Each leg of a 350 kg floor-standing machine ends in a screwed levelling foot. This part gives the foot its thread in the hollow leg.

- Sits inside the leg's lower end, flush with it. The narrowest leg is 44 × 44 mm inside; a folded one has inner corners of radius 3 mm.
- Takes an M16 × 2 foot stud on its centre. The stud runs on up into the leg, and is locked by a nut and washer from below.
- Carries 1.8 kN downwards when the machine rocks on two feet, and 300 N sideways at the floor, 110 mm below.
- Becomes part of the welded frame.
- 600 needed a year.

A 42 mm square of 15 mm S235 all but fills the leg, so its edges can be welded to the walls all round in the narrowest leg, and on at least two sides in a wider one. Corners of radius 4 mm clear the folded leg's 3 mm bend, and one blank serves every leg.

A full 44 mm square has no clearance in the narrowest leg. A 50 mm tube may come 0.5 mm small outside and 0.3 mm thick in each wall, which leaves 42.9 mm, less the bead of its seam; a 44 mm plate is then at least 1.1 mm too big to go in. The 42 mm square leaves 0.9 mm in the tightest tube, which a bead can fill, so the welder files the bead off over the last 15 mm of the leg before the plate goes in. The weld bridges the gap of about 1 mm on each side.

The thickness comes from the sideways load. 300 N at 110 mm is 33 N m, which the thread resists as a couple along its length. Over about 10 mm between the centres of pressure that is 3.3 kN on the flanks. Fifteen millimetres gives seven and a half turns of M16, and the lock nut takes out the play.

The thread goes right through, so that the stud can rise into the leg. The blank is cut by laser, then drilled and tapped while it is loose and easy to clamp.

The part in build123d (millimetres):

```python
"""Foot plate."""

from build123d import *

FOOT_PLATE = 42  # goes into a 50 mm tube at its tightest, 42.9 inside, once the seam's bead is filed off
PAD_T = 15
UP = (0, 0, 1)
UNDER_TOP = (Align.CENTER, Align.CENTER, Align.MAX)


def facing(points, way):
    return [Plane(point, z_dir=way).location for point in points]


def drill(points, way, d, depth):
    """Holes into the face that looks along way."""
    with Locations(*facing(points, way)):
        Cylinder(d / 2, depth, align=UNDER_TOP, mode=Mode.SUBTRACT)


size = FOOT_PLATE
m = 16
corner = 4

with BuildPart() as p:
    with BuildSketch():
        RectangleRounded(size, size, corner)
    extrude(amount=PAD_T)
    drill([(0, 0, PAD_T)], UP, m, PAD_T)

result = p.part
```
